At the back of a mobile robot's base, staff press a power button, turn a brake release key and plug in the charger. One part holds all three behind an opening in the rear cover.

Requirements:
- Datum: chassis top, on the centreline, below the panel's outer face; y points to the rear.
- The three units have M16 barrels, 19 mm heads and nuts 19 mm across flats. Their centres are at x = -25, 0 and 25 mm, 29 mm up.
- The chassis has M4 threads at x = ±12.5 mm, y = -15 mm.
- The cover's opening is 72 mm wide and starts 16 mm up; at the units' height its inner edge lies about 22 mm to the rear of the panel's outer face. The inside must not show at its sides.
- Hand force on plug or key: 50 N, in or out.
- It comes off whenever the battery is changed.
- Quantity: 150 a year, used indoors.

A flat face on a flat foot is one bend, so I laser-cut 2 mm aluminium 5052-H32, which bends at an inside radius of 2 mm without cracking, and anodise it black.

A face as wide as the 76 mm foot would overlap the opening by 2 mm on each side. That hides the inside only from straight behind: across the 22 mm between face and cover, it shows past the panel's edge from about 5° to one side. So the face widens above the foot, to 167 mm at the bottom, until it nearly meets the cover, whose inner side curves forward to the face's plane. The face's edge follows that curve about 2 mm inside it, which leaves room for play, and the cover still pulls off to the rear. At the units' height the edge lies 74 mm from the centreline and hides the inside up to atan((74 - 36) / 22) = 60° to one side; from farther round, the gap at the edge looks little more than 1 mm wide. The widened parts end 1 mm above the chassis, and a 2 mm slot on each side of the foot keeps them clear of the bend. The face is 52 mm high. The three 16.2 mm holes clear the M16 barrels, and they lie well above the bend, so bending does not pull them out of round.

The foot runs 22 mm forward, under the units, with two 4.5 mm holes. Only two screws hold it, which keeps battery changes short. A 50 N push at 29 mm bends the foot most at the line of its screw holes, where 67 mm of width is left: 50 × 29 / (67 × 2² / 6) = 32 MPa, far below the alloy's yield of about 190 MPa.

CAD program (OpenSCAD, mm):

```openscad
// Switch panel.

$fn = 96;
eps = 0.01;

M4_CLEARANCE = 4.5;
PANEL_W = 76;
PANEL_H = 52;
PANEL_T = 2;
PANEL_FOOT = 22;
PANEL_SCREWS = [[-12.5, -15], [12.5, -15]];
PANEL_UNITS = [
    [25, 29],   // Power button
    [-25, 29],  // Charging socket
    [0, 29],    // Brake release switch
];
PANEL_HOLE = 16.2;

// The corners of one half, and those of its mirror image.
function symmetric(half) = concat(half, [
    for (i = [len(half) - 1 : -1 : 0]) let (c = half[i])
        if (c[0] != 0) len(c) > 2 ? [-c[0], c[1], c[2]] : [-c[0], c[1]]
]);

function xy(c) = [c[0], c[1]];
function unit(v) = v / norm(v);

// The arc of radius r that rounds corner b between a and c.
function arc(a, b, c, r) =
    let (
        u = unit(a - b),
        v = unit(c - b),
        half = acos(u * v) / 2,
        centre = b + unit(u + v) * r / sin(half),
        from = b + u * r / tan(half) - centre,
        start = atan2(from[1], from[0]),
        sweep = -sign(cross(u, v)) * (180 - 2 * half),
        steps = ceil($fn / 4)
    )
    [for (i = [0 : steps]) centre + r * [cos(start + sweep * i / steps), sin(start + sweep * i / steps)]];

// A face through corners, which are [u, v] or [u, v, radius].
module outline(corners) {
    n = len(corners);
    polygon([
        for (i = [0 : n - 1])
            let (c = corners[i])
            each len(c) > 2
                ? arc(xy(corners[(i + n - 1) % n]), xy(c), xy(corners[(i + 1) % n]), c[2])
                : [c]
    ]);
}

// Corners are [y, z]
profile = [
    [-PANEL_FOOT, 0],
    [0, 0, 2 * PANEL_T],
    [0, PANEL_H],
    [-PANEL_T, PANEL_H],
    [-PANEL_T, PANEL_T, PANEL_T],
    [-PANEL_FOOT, PANEL_T],
];

// They widen the face to about 2 mm from the cover's inner side, so that the inside doesn't show;
// a slot beside the foot keeps them clear of the bend. Corners are [x, z]
wings = symmetric([
    [0, 6],
    [PANEL_W / 2 + 2, 6],
    [PANEL_W / 2 + 2, 1],
    [84, 1, 2],
    [81, 12.5],
    [76.5, 24],
    [72.5, 31.5],
    [66, 39],
    [55, 47.5],
    [43, PANEL_H],
    [0, PANEL_H],
]);

module panel() {
    difference() {
        union() {
            rotate([90, 0, 90])
                linear_extrude(PANEL_W, center = true)
                    outline(profile);
            rotate([90, 0, 0])
                linear_extrude(PANEL_T)
                    outline(wings);
        }
        for (p = PANEL_SCREWS)
            translate([p[0], p[1], -eps])
                cylinder(d = M4_CLEARANCE, h = PANEL_T + 2 * eps);
        for (p = PANEL_UNITS)
            translate([p[0], eps, p[1]])
                rotate([90, 0, 0])
                    cylinder(d = PANEL_HOLE, h = PANEL_T + 2 * eps);
    }
}

panel();
```
